On the front of a control cabinet, a fixed strip beside the door carries the main switch, the emergency stop and a lamp. Measure from the cabinet's lower left front corner. The space runs from 0 to 113 mm across, where the door begins, and from 373 to 948 mm up. The frame behind it can be welded to along all four edges, and the door's face stands 19 mm in front of that frame. The cabinet's roof bounds the space at the top and juts out just as far.

All three devices need 22 mm holes. The switch has a plate 62 mm square, the stop's collar is 60 mm across and the lamp 30. An operator may hit the stop with 200 N. Grinding dust must stay out. 200 a year.

The strip has to stand off the frame, level with the door, and not give when someone hits the stop. A shallow pan does both. It is laser-cut from 2 mm DC01 and folded on four sides, 18 mm deep, so its face sits 1 mm behind the door's.

It measures 106 x 566 mm, from 4 to 110 mm across and 379 to 945 up, which leaves a 3 mm gap to the door. The returns stiffen the face and give the weld an edge to follow. They stop short of each other at the corners, so that the folding tool can get in. The seam weld round the frame fills those corners and shuts out dust. The panel must be welded in before the roof goes on: under the roof's edge the top seam would lie 18 mm deep in a 3 mm slot, where no torch reaches it.

The three 22.3 mm holes lie on the middle line, at 879, 800 and 728 mm. The switch's plate and the stop's collar then stand 18 mm apart, and the lamp is 27 mm below the collar.

The part in CadQuery (millimetres):

```python
"""Switch panel. It is seam-welded to the frame all round, and the welds fill its corners.
x runs across and y up from the cabinet's lower left front corner; the outer face is on z = 0, 18 in front of the frame."""

import cadquery as cq

SHEET_T = 2
CABINET = (530, 499, 950)
DOOR_DEEP = 18
SPLIT_Z = 376
PANEL_W = 110
PANEL_HOLES = {"switch": 879, "stop": 800, "lamp": 728}


def bend_radius(t):
    return t if t < 6 else 1.5 * t


def folded(plane, start, end, t, length):
    """Sheet with both sides folded back, start to end over the outside, drawn out from the plane."""
    inner = bend_radius(t)
    outer = inner + t
    return (
        plane.moveTo(start, -DOOR_DEEP)
        .lineTo(start, -outer)
        .tangentArcPoint((outer, outer))
        .lineTo(end - outer, 0)
        .tangentArcPoint((outer, -outer))
        .lineTo(end, -DOOR_DEEP)
        .lineTo(end - t, -DOOR_DEEP)
        .lineTo(end - t, -outer)
        .tangentArcPoint((-inner, inner))
        .lineTo(start + outer, -t)
        .tangentArcPoint((-inner, -inner))
        .lineTo(start + t, -DOOR_DEEP)
        .close()
        .extrude(length)
    )


DOOR_TOP = CABINET[2] - 5
x0 = 4
x1 = PANEL_W
z0 = SPLIT_Z + 3
z1 = DOOR_TOP
holes = [(PANEL_W / 2 + 2, z) for z in PANEL_HOLES.values()]

gap = SHEET_T + bend_radius(SHEET_T) + 1
sides = folded(cq.Workplane("XZ", origin=(0, z1 - gap, 0)), x0, x1, SHEET_T, z1 - z0 - 2 * gap)
ends = folded(cq.Workplane("YZ", origin=(x0 + gap, 0, 0)), z0, z1, SHEET_T, x1 - x0 - 2 * gap)
door = (
    sides.union(ends)
    .copyWorkplane(cq.Workplane("XY"))
    .pushPoints(holes)
    .circle(22.3 / 2)
    .cutThruAll()
)

result = door
```
